This cover closes a window cleaning robot's water tank, shows the level and lets air in as water leaves, at any angle on the pane. In mm, with x across, y along from the body's middle and z from the glass, it continues the shell's crown, z = 82 − 15(x/65)² − 2.6(y/140.4)² − 13.8(y/140.4)⁶, and its end wall, R70.7 about y = 74 and, beyond x = ±42, R56 about x = ±8.8, y = 85.7, at z = 28 with 1° draft, leaning in by 27.5° above z = 59; it starts at the shell's edge, which lies at y = 110.4 at z = 82, leans 0.6° toward the tank below that and bends 26° forward beyond x = ±34, and lands on the tank's floor at z = 46, outside a tongue set 2 inside the skin. A filler plug must lie flush: flap 2 thick and 27.2 wide from y = 113.6, with a tongue 14 wide to y = 143.6, stopper 10.7 at y = 129 with a bead just below z = 64, tether stud 3.1 at y = 117.6. The tank should hold 50 ml; 50,000 a year.

The owner has to see the water, so I mould the cover in smoked polycarbonate in a polished tool. Its wall is 1.8 mm, which leaves 0.2 mm to the floor's tongue, and the flat rim at z = 46 is welded ultrasonically, because a gasket and screws would take room from the water. Even so the tank holds only about 45 ml.

With 1.8 mm at the back too, the cover's foot would clear the shell by only 0.07 mm, and the tongue lets it slip by 0.2 mm before it is welded, so it could foul the shell. I therefore set its back face 0.2 mm further forward, which leaves 0.27 mm to the shell and thins that wall to 1.6 mm.

The plug's flap lies in a recess 2 mm deep with 0.25 mm of play round it, and the wall follows underneath at its full thickness. The neck is 10 mm wide, so it squeezes the 10.7 mm stopper, and it ends at z = 64 so that the bead can spring out below. The tether's hole is 2.7 mm, with a cone above it that leads the stud in.

Air passes through a pinhole, 0.7 mm at its narrowest, too fine for water to run out, and along a groove 0.5 mm deep under the flap. If the groove ended at y = 113.5, it would reach only 0.1 mm beyond the flap's back edge. Silicone isn't moulded that closely, and a flap slightly too long would shut the air out and starve the spray. The groove therefore runs on to y = 112.6, where it opens upward as a notch in the recess's edge and leaves 1.2 mm of wall behind it.

The model, in CadQuery:

```python
"""Tank top."""

import math
import cadquery as cq

WALL = 2
DRAFT, RIB_DRAFT = 1, 0.6
HALF_WIDTH = 69.7
PLAN_RADII, PLAN_TURNS = (1660, 164, 56), (2.2, 15.2, 53.2)  # tangent arcs from the waist to the tip, and the angles at which they meet
HEIGHT = 82
SEAM_Z, SHOULDER_Z, CREASE_Z = 28, 59, 67
BAND = 4.7  # width of the bevel in plan
CROWN_HALF_LENGTH = 140.4
CROWN_SAG, CROWN_DIVE = 2.6, 13.8  # fall of the spine toward the tips, its gentle and its late part
TANK_Y, TANK_KNEE, TANK_KNEE_R, TANK_SPLAY, TANK_GAP = 110.4, 34, 28, 26, 0.45
TANK_WALL = 1.8
DECK_Z = 44  # the shell's step that the tank stands on
PLUG_BACK, PLUG_W, PLUG_BACK_R, PLUG_FRONT_Y, PLUG_FRONT_R, PLUG_T = 113.6, 27.2, 8, 127, 12.6, 2
TAB_W = 14
TAB_TIP = 143.6
TAB_R = 2.5
FILLER = (0, 129)
FILLER_D = 10
FILLER_Z = 64
TETHER = (0, 117.6)
TETHER_HOLE = 2.7
BREATHER, BREATHER_D, BREATHER_GROOVE = (6, 116), 0.6, 0.5  # too fine for water to run out


def tan(degrees):
    return math.tan(math.radians(degrees))


def polar(radius, degrees, centre=(0, 0)):
    return centre[0] + radius * math.cos(math.radians(degrees)), centre[1] + radius * math.sin(math.radians(degrees))


TANK_FLOOR = DECK_Z + WALL


def oval(half_width, radii, turns, inset=0, z=0):
    """An outline of tangent arcs, symmetric both ways; its last arc is centred on the y axis."""
    centres, radii = [(half_width - radii[0], 0)], list(radii)
    for k, turn in enumerate(turns):
        if k + 1 == len(radii):
            radii.append(radii[k] + centres[k][0] / math.cos(math.radians(turn)))
        centres.append(polar(radii[k] - radii[k + 1], turn, centres[k]))
    spans = [(-turns[0], turns[0]), *zip(turns, turns[1:]), (turns[-1], 180 - turns[-1])]
    arcs = [[polar(r - inset, a, c) for a in (a0, (a0 + a1) / 2, a1)] for c, r, (a0, a1) in zip(centres, radii, spans)]
    arcs += [[(-x, y) for x, y in arc[::-1]] for arc in arcs[-2:0:-1]]
    arcs += [[(-x, -y) for x, y in arc] for arc in arcs]
    return cq.Wire.assembleEdges([cq.Edge.makeThreePointArc(*[cq.Vector(x, y, z) for x, y in arc]) for arc in arcs])


def belt(rounds, grow=0, z=0):
    """The outline at height z that runs anticlockwise about rounds (x, y, r)."""
    rounds = [(x, y, r + grow) for x, y, r in rounds]
    pairs = list(zip(rounds, rounds[1:] + rounds[:1]))
    normals = [math.degrees(math.atan2(b[1] - a[1], b[0] - a[0]) - math.acos((a[2] - b[2]) / math.dist(a[:2], b[:2]))) for a, b in pairs]
    outline = cq.Workplane("XY", origin=(0, 0, z)).moveTo(*polar(rounds[0][2], normals[-1], rounds[0]))
    for k, (a, b) in enumerate(pairs):
        sweep_angle = (normals[k] - normals[k - 1]) % 360
        outline = outline.threePointArc(polar(a[2], normals[k - 1] + sweep_angle / 2, a), polar(a[2], normals[k], a))
        outline = outline.lineTo(*polar(b[2], normals[k], b))
    return outline.close()


def slot(a, b, width, z=0):
    return belt([(*a, width / 2), (*b, width / 2)], z=z)


def post(at, d, z0, z1, draft=RIB_DRAFT):
    """A round of diameter d at z0 that narrows by the draft toward z1."""
    high = abs(z1 - z0)
    return cq.Workplane(obj=cq.Solid.makeCone(d / 2, d / 2 - high * tan(draft), high, cq.Vector(*at, z0), cq.Vector(0, 0, z1 - z0)))


def crown_z(x, y, depth=0):
    """Height of the crown, or of a surface that far under it."""
    s, t = x / (HALF_WIDTH - BAND), y / CROWN_HALF_LENGTH
    return HEIGHT - depth - (HEIGHT - CREASE_Z + 0.11 * depth) * s**2 - CROWN_SAG * t**2 - (CROWN_DIVE + 0.16 * depth) * t**6


def above_crown(depth=0):
    """All that lies above the crown, or above a surface that far under it."""
    wide, long = 1.15, 1.08
    xs = [i / 10 * wide * (HALF_WIDTH - BAND) for i in range(-10, 11)]
    ys = [j / 20 * long * CROWN_HALF_LENGTH for j in range(-20, 21)]
    points = [[cq.Vector(x, y, crown_z(x, y, depth)) for y in ys] for x in xs]
    crown = cq.Face.makeSplineApprox(points, tol=1e-3, minDeg=3, maxDeg=8)
    return cq.Workplane(obj=cq.Solid.extrudeLinear(crown, cq.Vector(0, 0, HEIGHT)))


def skin(depth=0):
    """The outer body of shell and tank, or the body that far inside it: drafted wall, bevel band and crown."""
    lean = (BAND - (SHOULDER_Z - SEAM_Z) * tan(DRAFT)) / (CREASE_Z - SHOULDER_Z)
    knee = SHOULDER_Z - depth * math.tan(math.atan(lean) / 2)
    inset = depth + (knee - SEAM_Z) * tan(DRAFT)
    rows = [(SEAM_Z, depth), (knee, inset), (HEIGHT + 2, inset + (HEIGHT + 2 - knee) * lean)]
    body = cq.Solid.makeLoft([oval(HALF_WIDTH, PLAN_RADII, PLAN_TURNS, by, z) for z, by in rows], True)
    return cq.Workplane(obj=body).cut(above_crown(depth))


def tank_zone(grow=0, z=0):
    """The plan of all that lies beyond the tank's back line."""
    knee = (TANK_KNEE, TANK_Y + TANK_KNEE_R)
    far = polar(40, TANK_SPLAY, polar(TANK_KNEE_R - 10, TANK_SPLAY - 90, knee))
    return belt([(*knee, TANK_KNEE_R), (*far, 10), (0, 170, 10), (-far[0], far[1], 10), (-knee[0], knee[1], TANK_KNEE_R)], grow, z)


def plug(grow=0):
    """The plug and its tab, grown all round, from the tank's floor up."""
    back, front = (PLUG_W / 2 - PLUG_BACK_R, PLUG_BACK + PLUG_BACK_R), (PLUG_W / 2 - PLUG_FRONT_R, PLUG_FRONT_Y)
    rounds = [(*back, PLUG_BACK_R), (*front, PLUG_FRONT_R), (-front[0], front[1], PLUG_FRONT_R), (-back[0], back[1], PLUG_BACK_R)]
    tab = (
        cq.Workplane("XY", origin=(0, (TAB_TIP + PLUG_FRONT_Y) / 2, TANK_FLOOR))
        .box(TAB_W + 2 * grow, TAB_TIP - PLUG_FRONT_Y + 2 * grow, HEIGHT - TANK_FLOOR, centered=(True, True, False))
        .edges("|Z")
        .fillet(TAB_R + grow)
    )
    return belt(rounds, grow, TANK_FLOOR).extrude(HEIGHT - TANK_FLOOR).union(tab)


def tank_room(wall):
    return (
        skin(wall)
        .intersect(tank_zone(-TANK_GAP - wall, DECK_Z).extrude(HEIGHT - DECK_Z, taper=RIB_DRAFT))
        .cut(plug(0.3 + wall).intersect(above_crown(PLUG_T + wall)))
        .cut(post(FILLER, FILLER_D + 2 * wall, FILLER_Z, HEIGHT, -DRAFT))
    )


top = (
    skin()
    .intersect(tank_zone(-TANK_GAP - 0.2, TANK_FLOOR).extrude(HEIGHT - TANK_FLOOR, taper=RIB_DRAFT))  # 0.2 further from the shell, as the cover can slip that far on the tongue
    .cut(tank_room(TANK_WALL))
    .cut(plug(0.25).intersect(above_crown(PLUG_T)))
    .cut(post(FILLER, FILLER_D, FILLER_Z, HEIGHT, -RIB_DRAFT))
    .cut(cq.Workplane("XY", origin=(*TETHER, CREASE_Z)).circle(TETHER_HOLE / 2).extrude(HEIGHT - CREASE_Z))
    .cut(post(TETHER, TETHER_HOLE - 0.2, crown_z(*TETHER) - PLUG_T - 0.8, crown_z(*TETHER), -25))  # lead-in for the barb
)

# air leaves while the tank is filled, and enters as it sprays, by a pinhole and a groove that runs on past the flap and opens upward
mouth = crown_z(*BREATHER) - PLUG_T - BREATHER_GROOVE + 0.1
groove = slot(BREATHER, (BREATHER[0], PLUG_BACK - 0.2), 1.6, CREASE_Z).extrude(HEIGHT - CREASE_Z)
top = top.cut(groove.intersect(above_crown(PLUG_T + BREATHER_GROOVE)))
top = top.cut(post(BREATHER, BREATHER_D, mouth, mouth - TANK_WALL - 0.5, -15))

result = top
```
